Three identical bearing carriers are needed in each robot wrist, 120 a year. Each holds a small spindle with a belt pulley outside and a mitre gear inside. Depth is measured inward from the wrist's side face.

- Wrist: bore Ø50, with a recess Ø75.4 x 4 and six M4 threads on Ø68. The face must end flush: the wrist's cover lies on it, and the cover's screws pass through the carrier into these threads.
- Spindle: Ø10, in two ball bearings 10 x 26 x 8. The gear's back is at 47 mm depth.
- Belt: 180 N at peak, centred 9 mm outside the face.
- In one position the carrier also supports the hand, through a ball bearing of bore Ø50 that lies at 23 to 30 mm depth.
- In another, a gear turns close by. Its teeth begin at 46.4 mm depth, 21 mm from the spindle's axis.

One shape must serve three places, so it has to satisfy the tightest demand of each. It is turned, with the bearing seats in line. The wall round a bearing is only 4 mm, so I choose 7075-T6 for its strength.

The bearings sit at the two ends, 39 mm between centres. The belt's 180 N then loads the outer one with 180 x 52 / 39 = 240 N. A Ø22 bore between them forms both shoulders.

The Ø50 body runs to 32 mm depth, 2 mm past the hand's bearing, so that ring is carried over its full width. From there to 47 mm the nose is only Ø34. At full diameter it would strike the neighbouring gear's teeth; now it ends 17 mm from the axis and they pass at 21.

A Ø75 x 4 flange fills the recess flush and has six holes for M4.

The model, in FreeCAD:

```python
"""Cartridge. z = 0 is its inner end, at 47 mm depth; z = 47 is the flange's face, flush with the wrist's side."""

import math
import FreeCAD as App
import Part
from FreeCAD import Vector

CLEAR = {3: 3.4, 4: 4.5, 5: 5.5, 6: 6.6, 8: 9, 10: 11, 12: 13.5}
BEARINGS = {"6000": (10, 26, 8, 15.1), "6005": (25, 47, 12, 32), "6800": (10, 19, 5, 12.9), "6805": (25, 37, 7, 28.8),
            "6810": (50, 65, 7, 55), "3904": (20, 37, 13, 25), "5005": (25, 47, 30, 34.5), "32007": (35, 62, 18, 48), "SB208": (40, 80, 18, 52)}  # bore, outside, width, inner ring's outside
SNUG = 0.01
LEAD = 0.5
WRIST_FAR = -70
TILT_HALF = 47
CART_D, CART_LENGTH, CART_FLANGE, CART_FLANGE_T, COVER_PCD = 50, 47, 75, 4, 68


def sin(a):
    return math.sin(math.radians(a))


def cos(a):
    return math.cos(math.radians(a))


def polar(r, a):
    return r * cos(a), r * sin(a)


def ring(count, pcd, start=0.0):
    return [polar(pcd / 2, start + 360 * k / count) for k in range(count)]


def corners(steps):
    """The (r, z) corners of a half section given as (diameter, z) or (diameter, z, chamfer)."""
    points, out = [Vector(s[0] / 2, 0, s[1]) for s in steps], []
    for k, (p, s) in enumerate(zip(points, steps)):
        out += [p + (points[j % len(points)] - p).normalize() * s[2] for j in (k - 1, k + 1)] if len(s) > 2 else [p]
    return out


def turn(steps):
    """Revolves a half section about the z axis."""
    points = corners(steps)
    face = Part.Face(Part.makePolygon(points + [points[0]]))
    return face.revolve(Vector(0, 0, 0), Vector(0, 0, 1), 360)


def drill(shape, z, spots, d, depth):
    return shape.cut([Part.makeCylinder(d / 2, depth, Vector(x, y, z - depth)) for x, y in spots])


COVER_RING = ring(6, COVER_PCD)
CART_NOSE = CART_LENGTH + WRIST_FAR + TILT_HALF - BEARINGS["6810"][2] - 2
CART_SEAT = BEARINGS["6000"][1] - SNUG
CARTRIDGE = [(CART_SEAT, 0, 0.3), (34, 0, LEAD), (34, CART_NOSE), (CART_D - 0.02, CART_NOSE, 1), (CART_D - 0.02, CART_LENGTH - CART_FLANGE_T), (CART_FLANGE, CART_LENGTH - CART_FLANGE_T), (CART_FLANGE, CART_LENGTH, 0.3),
             (CART_SEAT, CART_LENGTH, 0.3), (CART_SEAT, CART_LENGTH - 8), (22, CART_LENGTH - 8), (22, 8), (CART_SEAT, 8)]

part = turn(CARTRIDGE)
part = drill(part, CART_LENGTH, COVER_RING, CLEAR[4], CART_FLANGE_T)

result = part
Part.show(result)
```
